A drone's thin ASA canopy has a floppy open edge. Design the piece inside that edge which stiffens it, presses a foam gasket onto the hull's flange and takes two M4 thumb screws from below.

Datum: craft's centre, x left, y aft, mm.
- Inner wall of the canopy: corners at (0, −315.8), (±129.1, −266.1), (±200.8, −99.8), (±171.5, 208.9). It is nearly upright for 5 mm above the squeezed gasket and leans inward above that. Across the tail, between the last two corners, there is no such wall but a panel that leans aft at 45°: its inner face lies at y = 212 level with the top of the squeezed gasket, and at y = 216 when 4 mm higher. Sealant joins it to this piece.
- The gasket is 10 wide and starts 2.5 inside the hull's widest line, which lies about 1.2 outside the wall.
- Thumb screws: (±135, 202.5), into threaded inserts 4 long and 5 across.
- To unhook, the canopy slides 4.5 forward. Battery straps stand at y = 191.1 and must not be touched.

60 a year, outdoors.

The canopy is ASA, so a frame of the same plastic bonds well to it and moves with it in the heat. It is a flat ring, laser-cut from 4 mm sheet in one piece. Four millimetres holds the full length of the inserts, in 4.6 mm holes, and keeps the ring below the level where the canopy's wall starts to lean in. The inserts are knurled and melted in. Holes as wide as the inserts would leave the knurl nothing to grip, and the screws couldn't hold the canopy down, so the holes are 0.4 mm narrower.

The ring is 12 mm wide, which covers the 10 mm gasket. It can hardly be wider at the tail: its inner edge lies at y = 196.8, and after the 4.5 mm slide at 192.3, only 1.2 mm from the battery straps.

The outside follows the canopy's wall at the nose and sides with a few hundredths to a quarter of a millimetre left for adhesive. At the tail it ends at y = 208.8, which leaves 3.2 mm to the leaning panel at the ring's underside and 7.2 mm at its top; a bead of sealant fills that wedge. Corners have a 5 mm radius, more than the canopy's own, so that they don't bind.

CAD program (CadQuery, mm):

```python
"""Rim frame."""

import cadquery as cq

INSERT_HOLE = 4.6  # the 5 mm inserts' knurl melts into its wall
CANOPY_T = 1.2
BELT = [(0, -317), (130, -267), (202, -100), (172.5, 210)]  # widest line, left half
EDGE_R = 5
RIM_FRAME_T, RIM_FRAME_W = 4, 12
CANOPY_SCREW_X = 135
CANOPY_SCREW_INSET = 7.5
SIDES = (1, -1)


def both_halves(points):
    """An outline from its left half, nose first."""
    return points + [(-x, y) for x, y in reversed(points) if x]


def belt_line(inset):
    """The corners of the hull's plan, that far inside the belt."""
    points = [cq.Vector(*p) for p in both_halves(BELT)]
    inward = [cq.Vector(a.y - b.y, b.x - a.x).normalized() for a, b in zip(points, points[1:] + points[:1])]
    moved = [p + (m + n) * (inset / (1 + m.dot(n))) for p, m, n in zip(points, inward[-1:] + inward, inward)]
    return [(p.x, p.y) for p in moved]


CANOPY_SCREWS = [(side * CANOPY_SCREW_X, BELT[-1][1] - CANOPY_SCREW_INSET) for side in SIDES]


def hull_plan(inset, radius):
    corners = belt_line(inset)
    return cq.Sketch().polygon(corners + corners[:1]).vertices().fillet(radius).reset()


inset = CANOPY_T
width = RIM_FRAME_W
thickness = RIM_FRAME_T
hole = INSERT_HOLE

opening = cq.Workplane("XY").placeSketch(hull_plan(inset + width, EDGE_R)).extrude(thickness)

result = (
    cq.Workplane("XY")
    .placeSketch(hull_plan(inset, EDGE_R))
    .extrude(thickness)
    .cut(opening)
    .pushPoints(CANOPY_SCREWS)
    .circle(hole / 2)
    .cutBlind(thickness)
)
```
